- Holds a depth camera that looks up through a sloping window in a robot's base, to spot table edges.
- Datum: top face of a 5 mm steel plate, on the centre line, at the rear edge of a notch 72 mm wide and open forward. x forward, z up.
- The plate has two M4 threads at x −16, y ±22.
- Camera: 60 wide, 17 high, 11 deep, 25 g; two M3 threads in its back at ±22, 6 deep.
- The middle of its back must lie at x 24.2, z 5.8, with the view 43 degrees above level. The lenses then stand 3 mm behind the window.
- Indoor use, with shocks from door sills.
- Yearly need: 1,000.

The camera's back leans, and its plane meets the plate's level only in front of the notch's edge, where there is nothing to stand on. The sheet therefore takes a detour. From a 24 mm foot it rises for 20 mm at 43 degrees, parallel to the view, then turns down by 90 degrees. That last leg is square to the view and carries the camera 13 mm from the bend. Its end dips into the notch; at 60 mm wide, the bracket has 6 mm of room on each side.

Laser-cut DC01, 2 mm thick and bent twice, needs no tool of its own at this volume. A 25 g camera hardly loads it. The inside radii equal the thickness. The camera's screws go in from behind, through 3.4 mm holes, so M3 × 6 leaves 4 mm in the thread. The foot has 4.5 mm holes. Tumbling takes off the burrs, and zinc protects the steel.

CAD program (CadQuery, mm):

```python
"""Base camera bracket. It holds the lenses 3 behind the bevel's window."""

import math
import cadquery as cq

SIDES = (1, -1)  # left, right
CAMERA_SHEET, CAMERA_FOOT, CAMERA_LIP, CAMERA_SCREW_Y = 2, 24, 9, 22  # thickness, length of the foot, from the camera's screws to the end of the last leg, distance of all screws from the centre line
BASE_CAMERA_X, BASE_CAMERA_TILT, BASE_CAMERA_RISE, BASE_CAMERA_AT = 204, 43, 20, 13  # from the robot's upright axis to the first bend, which is x 0 here; degrees up, length of the rising leg, from the second bend to the screws
CLEAR = {3: 3.4, 4: 4.5, 5: 5.5, 6: 6.6, 8: 9}


def polar(radius, degrees, middle=(0, 0)):
    return (middle[0] + radius * math.cos(math.radians(degrees)), middle[1] + radius * math.sin(math.radians(degrees)))


def bent_sheet(points, thickness, width):
    """Bent sheet along the middle line of its section in XZ; each inside radius is one thickness."""
    ways = [(cq.Vector(*b) - cq.Vector(*a)).normalized() for a, b in zip(points, points[1:])]
    corners, bends = [], []
    for side in SIDES:
        face = []
        for point, before, after in zip(points, ways[:1] + ways, ways + ways[-1:]):
            mitre, bend = (before + after) * (1 / (1 + before.dot(after))), before.cross(after).z
            corner = (point[0] - side * mitre.y * thickness / 2, point[1] + side * mitre.x * thickness / 2)
            face.append(corner)
            if abs(bend) > 0.01:
                bends.append((corner, thickness if side * bend > 0 else 2 * thickness))
        corners += face[::side]
    sheet = cq.Workplane("XZ", origin=(0, width / 2, 0)).polyline(corners).close().extrude(width)
    for (x, z), radius in bends:
        sheet = sheet.edges(cq.selectors.NearestToPointSelector((x, 0, z))).fillet(radius)
    return sheet


BASE_CAMERA_SCREWS = [(BASE_CAMERA_X - CAMERA_FOOT + 8, side * CAMERA_SCREW_Y) for side in SIDES]


def camera_seat(screws, degrees):
    """On a bracket's face, from the place of the screws on the sheet's middle line; z is the camera's view, so far above level."""
    (x, z), (forward, up) = polar(CAMERA_SHEET / 2, degrees, screws), polar(1, degrees)
    return cq.Plane(origin=(x, 0, z), xDir=(up, 0, -forward), normal=(forward, 0, up))


CAMERA_SCREWS, CAMERA_BEND = [(0, side * CAMERA_SCREW_Y) for side in SIDES], (0, CAMERA_SHEET / 2)
CAMERA_RIDGE = polar(BASE_CAMERA_RISE, BASE_CAMERA_TILT, CAMERA_BEND)
BASE_SEAT = camera_seat(polar(BASE_CAMERA_AT, BASE_CAMERA_TILT - 90, CAMERA_RIDGE), BASE_CAMERA_TILT)
legs = [CAMERA_RIDGE, polar(BASE_CAMERA_AT + CAMERA_LIP, BASE_CAMERA_TILT - 90, CAMERA_RIDGE)]

bracket = bent_sheet([(-CAMERA_FOOT, CAMERA_SHEET / 2), CAMERA_BEND, *legs], CAMERA_SHEET, 60)
foot_holes = (
    cq.Workplane("XY")
    .pushPoints([(x - BASE_CAMERA_X, y) for x, y in BASE_CAMERA_SCREWS])
    .circle(CLEAR[4] / 2)
    .extrude(CAMERA_SHEET)
)
camera_holes = cq.Workplane(BASE_SEAT).pushPoints(CAMERA_SCREWS).circle(CLEAR[3] / 2).extrude(-CAMERA_SHEET)

result = bracket.cut(foot_holes).cut(camera_holes)
```
